This is the top shell of a one-button floor pedal. Datum: centre in plan, heights from the lower shell's underside; the floor is 3 mm below that.

- Lower shell: 69.5 wide, 61.6 deep, open left and right, which you close. You rest on its ledges at 26.7 high, 66.3 wide, y = ±22.8 to ±28.5, with M3 threads at (0, ±24) for 90° countersunk screws, 5.5 mm heads.
- Stomp switch: upright M12 bushing at (0, 0), keyway 1.6 wide and 1 deep facing front (-y), nuts above and below, up to 3 mm grip. It brings 500 N down through the upper nut, and 1 Nm of twist.
- Lamp: 3 mm lens at (0, -15), top at 29.8, fixed to the switch.
- Socket: M9 thread through the left side at y -12.5, height 12.5, up to 3.5 mm grip.

Stay within 80 x 70 mm and 100 g. No lasting dents; it gets shoes and scuffs. Yearly need: 2,000.

The 500 N stamp sets the sheet. The top spans 45.6 mm between the ledges, so 500 x 45.6 / 4 = 5,700 Nmm acts on 47.7 mm³ at the switch hole. That is 120 MPa in 2.3 mm aluminium 5052-H32, which yields at about 160. The hole's edge sees more and needs a press test. Steel this thick would weigh about 139 g; aluminium weighs 48.

The shape is an upside-down U, 75.5 x 63 x 29 mm, with 0.7 mm of air beside the lower shell. Its inside bend radius is one thickness, to avoid cracks.

The switch hole is 12.2 mm, with a 1.4 mm tongue standing in the keyway. It takes the twist at 56 MPa in shear and keeps the lamp in line with its 3.4 mm hole. The socket gets 9.5 mm.

The countersinks are 6.3 mm wide, so the heads sit 0.3 mm below the surface over a 0.95 mm land.

Laser cutting makes the tongue without a special tool. Two brake bends, jig countersinking, matting and anodising follow.

The model, in OpenSCAD:

```openscad
// Cover.

$fn = 96;

WIDTH = 75.5;
DEPTH = 63;
HEIGHT = 29;
COVER_T = 2.3;  // 0.090 inch sheet
COVER_R = COVER_T;  // inside radius of one thickness, as a tighter bend cracks
CORNER_R = 0.5;
LED_HOLE = 3.4;
COUNTERSINK = 6.3;
// clearance for M12, M9 and M3
SWITCH_HOLE = 12.2;
JACK_HOLE = 9.5;
SCREW_HOLE = 3.6;
// a tongue in the switch hole, with its tip this far from the axis, stands in the bushing's keyway
KEY_W = 1.4;
KEY_AT = 5.2;
KEY_R = 0.2;
SCREW_Y = 24;
LED_Y = -15;
JACK_Y = -12.5;
JACK_Z = 12.5;
SCREWS = [[0, -SCREW_Y], [0, SCREW_Y]];
BASE_H = HEIGHT - COVER_T;
eps = 0.01;

// points of an arc about c, both ends included
function arc(c, r, from, to) =
    let (n = ceil(abs(to - from) * $fn / 360))
    [for (i = [0:n])
        let (a = from + (to - from) * i / n)
        c + r * [cos(a), sin(a)]];

// rectangle on the x axis with its two upper corners rounded
module arch(w, h, r, below = 0) {
    polygon(concat(
        [[-w / 2, -below], [w / 2, -below]],
        arc([w / 2 - r, h - r], r, 0, 90),
        arc([r - w / 2, h - r], r, 90, 180)
    ));
}

module cover() {
    intersection() {
        // bent sheet
        rotate([90, 0, 0])
            linear_extrude(DEPTH + 2 * eps, center = true)
                difference() {
                    arch(WIDTH, HEIGHT, COVER_R + COVER_T, below = eps);
                    arch(WIDTH - 2 * COVER_T, BASE_H, COVER_R, below = 2 * eps);
                }
        // side outline, with the lower corners rounded
        rotate([90, 0, 90])
            linear_extrude(WIDTH + 2 * eps, center = true)
                translate([0, HEIGHT])
                    mirror([0, 1])
                        arch(DEPTH, HEIGHT, CORNER_R, below = eps);
    }
}

module switch_hole() {
    r = SWITCH_HOLE / 2;
    // centres of the fillets at the root and the tip of the tongue
    root_x = KEY_W / 2 + KEY_R;
    root_y = -sqrt(pow(r - KEY_R, 2) - pow(root_x, 2));
    tip_x = KEY_W / 2 - KEY_R;
    tip_y = -KEY_AT - KEY_R;
    a = atan2(root_y, root_x);
    step = 360 / $fn;

    translate([0, 0, BASE_H - eps])
        linear_extrude(COVER_T + 2 * eps)
            polygon(concat(
                arc([0, 0], r, a + step, 180 - a - step),
                arc([-root_x, root_y], KEY_R, 180 - a, 360),
                arc([-tip_x, tip_y], KEY_R, 180, 90),
                arc([tip_x, tip_y], KEY_R, 90, 0),
                arc([root_x, root_y], KEY_R, 180, 360 + a)
            ));
}

module jack_hole() {
    translate([-WIDTH / 2 - eps, JACK_Y, JACK_Z])
        rotate([0, 90, 0])
            cylinder(h = COVER_T + 2 * eps, d = JACK_HOLE);
}

module led_hole() {
    translate([0, LED_Y, BASE_H - eps])
        cylinder(h = COVER_T + 2 * eps, d = LED_HOLE);
}

module screw_hole() {
    translate([0, 0, BASE_H - eps])
        cylinder(h = COVER_T + 2 * eps, d = SCREW_HOLE);
    // 90 degree countersink
    translate([0, 0, HEIGHT - COUNTERSINK / 2])
        cylinder(h = COUNTERSINK / 2 + eps, r1 = 0, r2 = COUNTERSINK / 2 + eps);
}

difference() {
    cover();
    switch_hole();
    jack_hole();
    led_hole();
    for (p = SCREWS)
        translate(p) screw_hole();
}
```
